- Joins the gun hose to a regulator's outlet. Paint and thinners, up to 18 bar.
- Datum: the face of an 18.5 mm round boss, z outward.
- In the boss: a 7/16-20 thread, full to 11.8 mm deep, then a 9.9 mm bore to a flat ledge 16.5 mm deep, with a 5 mm passage beyond.
- On the ledge lies a plastic gasket, 9.6 × 5.8 × 2.5 mm. The connector must crush it by 0.4 mm and then come to a solid stop.
- Hose: 1/4 NPSM female swivel, so a 13.3 mm male thread, 18 an inch, with a 60° inner seat.
- A tug on the hose: 250 N sideways at z 16.
- Yearly need: 2,000.

This is a job for a lathe: 303 stainless hexagon bar, turned at both ends and passivated.

The tail's length does the sealing. At 16.5 − 2.5 + 0.4 = 14.4 mm, it crushes the gasket by 0.4 mm just as the hexagon lands on the boss. Its last 2.2 mm are plain, 9.4 mm in diameter, and the full thread ends 11.3 mm deep, short of where the boss's thread runs out.

The hexagon is 15.9 mm across flats and 18.4 mm across corners, so it sits wholly on the boss.

The bore is 5 mm through the tail, like the passage, and 6.5 mm through the nipple, ending in the 60° seat. The weakest section is the relief under the hexagon, 9.4 mm outside and 5 mm inside: 250 × 18.2 / 75 = 61 MPa, well below yield.

The part in FreeCAD (millimetres):

```python
"""Connector."""

from math import cos, radians, sin, sqrt, tan

import FreeCAD as App
import Part
from FreeCAD import Vector

TAN30 = tan(radians(30))
# major diameters
OUTLET_THREAD = 13.3  # 1/4 NPSM male, ASME B1.20.1, for the gun hose
PORT_THREAD = 11.11  # 7/16-20 UNF
BREAK = 0.3  # broken edges
CARBIDE_POINT = 140
PORT_L = 16.5
PASSAGE_D = 5
CONNECTOR_AF, CONNECTOR_HEX_H, CONNECTOR_L, MOUTH_D = 15.9, 7, 23, 10  # 60 degree seat of a 1/4 NPSM male
RELIEF_D, RELIEF_W, NIPPLE_CHAMFER = 11, 2.2, 1
NIPPLE_BORE, NIPPLE_BORE_L, TAIL_TIP_D, TAIL_TIP_L = 6.5, 20, 9.4, 2.2  # the plain tip keeps the thread out of the tap's run-out
OUTLET_GASKET_T = 2.5
OUTLET_CRUSH = 0.4  # the gasket is crushed by this much when the hexagon lands on its boss
TAIL_L = PORT_L - OUTLET_GASKET_T + OUTLET_CRUSH


def across_corners(af):
    return af / sqrt(3) * 2


def drill_point(d, angle=CARBIDE_POINT):
    return d / 2 / tan(radians(angle / 2))


def turned_hexagon(af, points):
    """A piece turned from hexagon bar."""
    profile = [Vector(d / 2, 0, z) for d, z in points]
    turned = Part.Face(Part.makePolygon(profile + profile[:1])).revolve(Vector(0, 0, 0), Vector(0, 0, 1), 360)
    r = across_corners(af) / 2
    h = max(abs(z) for _, z in points)
    corners = [Vector(r * cos(radians(60 * i)), r * sin(radians(60 * i)), -h) for i in range(6)]
    bar = Part.Face(Part.makePolygon(corners + corners[:1])).extrude(Vector(0, 0, 2 * h))
    return bar.common(turned)


def hexagon_rim(af, z0, z1):
    """The 30 degree chamfers at both ends of a hexagon, as (diameter, z) points."""
    start, end = af - BREAK, across_corners(af) + BREAK
    depth = (end - start) / 2 * TAN30
    return [(start, z0), (end, z0 + depth), (end, z1 - depth), (start, z1)]


CONNECTOR_TAIL = [(TAIL_TIP_D, -TAIL_L), (TAIL_TIP_D, TAIL_TIP_L - TAIL_L),
                  (PORT_THREAD, TAIL_TIP_L - TAIL_L + (PORT_THREAD - TAIL_TIP_D) / 2), (PORT_THREAD, -RELIEF_W),
                  (TAIL_TIP_D, -RELIEF_W), (TAIL_TIP_D, 0)]
CONNECTOR_NIPPLE = [(RELIEF_D, CONNECTOR_HEX_H), (RELIEF_D, CONNECTOR_HEX_H + RELIEF_W),
                    (OUTLET_THREAD, CONNECTOR_HEX_H + RELIEF_W), (OUTLET_THREAD, CONNECTOR_L - NIPPLE_CHAMFER),
                    (OUTLET_THREAD - 2 * NIPPLE_CHAMFER, CONNECTOR_L)]
CONNECTOR_SEAT = [(MOUTH_D, CONNECTOR_L), (NIPPLE_BORE, CONNECTOR_L - (MOUTH_D - NIPPLE_BORE) / 2 / TAN30)]

outside = [*CONNECTOR_TAIL, *hexagon_rim(CONNECTOR_AF, 0, CONNECTOR_HEX_H), *CONNECTOR_NIPPLE]
floor = CONNECTOR_L - NIPPLE_BORE_L
bore = [(NIPPLE_BORE, floor), (PASSAGE_D, floor - drill_point(NIPPLE_BORE - PASSAGE_D)), (PASSAGE_D, -TAIL_L)]

result = turned_hexagon(CONNECTOR_AF, [*outside, *CONNECTOR_SEAT, *bore])
Part.show(result)
```
